This part closes the magnetic circuit round the short-circuit coil of a breaker pole and carries the coil's fixed core. Heights count down from the core's shoulder, depths from the coil's axis. The core's 4 mm spigot rises from the shoulder. The coil, 10 mm across, lies 0.45 to 17.85 mm down, round a plastic tube of 7.2 mm that continues below it. Inside the tube a 5 mm plunger rises 3.6 mm, its lower end going from 23.1 to 19.5 mm down; flux must reach it throughout. It needs a pull of 1.2 N on a ring face of 13.5 mm². The part also joins the fixed contact, a copper strip 6 mm wide whose front face stands 6.8 mm behind the axis and rises above the shoulder. The coil's other end meets a terminal strip 10.4 mm behind the axis, which must stay clear. The case leaves 10.2 mm across and 8.65 mm ahead of the axis. Two go into each breaker, 400,000 a year.

Flux has to return from the core to the plunger's tail outside the coil, so the yoke is a C of soft steel DC01, stamped from one 1.2 mm strip and nickel-plated.

The strip is 10 mm wide, close to the 10.2 mm available. A pull of 1.2 N on 13.5 mm² needs √(2 x 1.2 µ0 / 13.5 mm²) = 0.47 T, which is 0.47 x 13.5 / 12 = 0.53 T in the full strip before leakage and about 1 T beside the tube's hole, still short of saturation.

The legs stand 18.4 mm apart and clear the coil by about 0.5 mm at each end. The upper one has a 4.1 mm hole for the core's spigot. The lower one has a 7.4 mm hole for the tube and lies 18.4 to 19.6 mm down, so the plunger's tail is still inside it at the top of the stroke.

A tab turned up at the rear lies flat on the fixed contact for soldering. The lower leg stops 4.4 mm short of the terminal strip; if they touched, current would bypass the coil.

The model, in FreeCAD:

```python
"""Yoke.

X runs forward, with the coil's axis at X = 41; Y runs up, with the core's shoulder at Y = 1; Z runs across from the strip's middle.
In the names, "back" is the upright wall ahead of the axis, and "_front" marks the face at the smaller X, "_rear" the one at the larger.
"""

import FreeCAD as App
import Part
from FreeCAD import Vector

STRIP_W = 10
AXIS, YOKE_T, YOKE_TOP, YOKE_BOTTOM, YOKE_BACK = 41, 1.2, 1, -17.4, 48.8
TUBE_D = 7.2
CORE_SPIGOT = 4
HORN_T = 1
HORN_FRONT = 33.7
YOKE_TAB = HORN_FRONT + (HORN_T + YOKE_T) / 2
YOKE_HOLES = [(YOKE_TOP, CORE_SPIGOT + 0.1), (YOKE_BOTTOM - YOKE_T, TUBE_D + 0.2)]  # underside of leg, diameter


def fillet_corners(shape, corners, radius):
    """Round the edges along Z that stand at the given corners."""
    edges = [e for e in shape.Edges
             if any(e.CenterOfMass.distanceToPoint(Vector(x, y, 0)) < 1e-4 for x, y in corners)]
    return shape.makeFillet(radius, edges)


tab_front, tab_rear = YOKE_TAB - YOKE_T / 2, YOKE_TAB + YOKE_T / 2
back_front, back_rear = YOKE_BACK - YOKE_T / 2, YOKE_BACK + YOKE_T / 2

outline = [(tab_front, 6), (tab_front, YOKE_TOP), (back_front, YOKE_TOP),
           (back_front, YOKE_BOTTOM), (35, YOKE_BOTTOM), (35, YOKE_BOTTOM - YOKE_T),
           (back_rear, YOKE_BOTTOM - YOKE_T), (back_rear, YOKE_TOP + YOKE_T),
           (tab_rear, YOKE_TOP + YOKE_T), (tab_rear, 6)]
points = [Vector(x, y, -STRIP_W / 2) for x, y in outline]
part = Part.Face(Part.makePolygon(points + points[:1])).extrude(Vector(0, 0, STRIP_W))

# Bends: inside radius YOKE_T, outside radius one thickness more
part = fillet_corners(part, [outline[2], outline[3], outline[8]], YOKE_T)
part = fillet_corners(part, [outline[1], outline[6], outline[7]], 2 * YOKE_T)

for y, d in YOKE_HOLES:
    part = part.cut(Part.makeCylinder(d / 2, YOKE_T + 1, Vector(AXIS, y - 0.5, 0), Vector(0, 1, 0)))

result = part
Part.show(result)
```
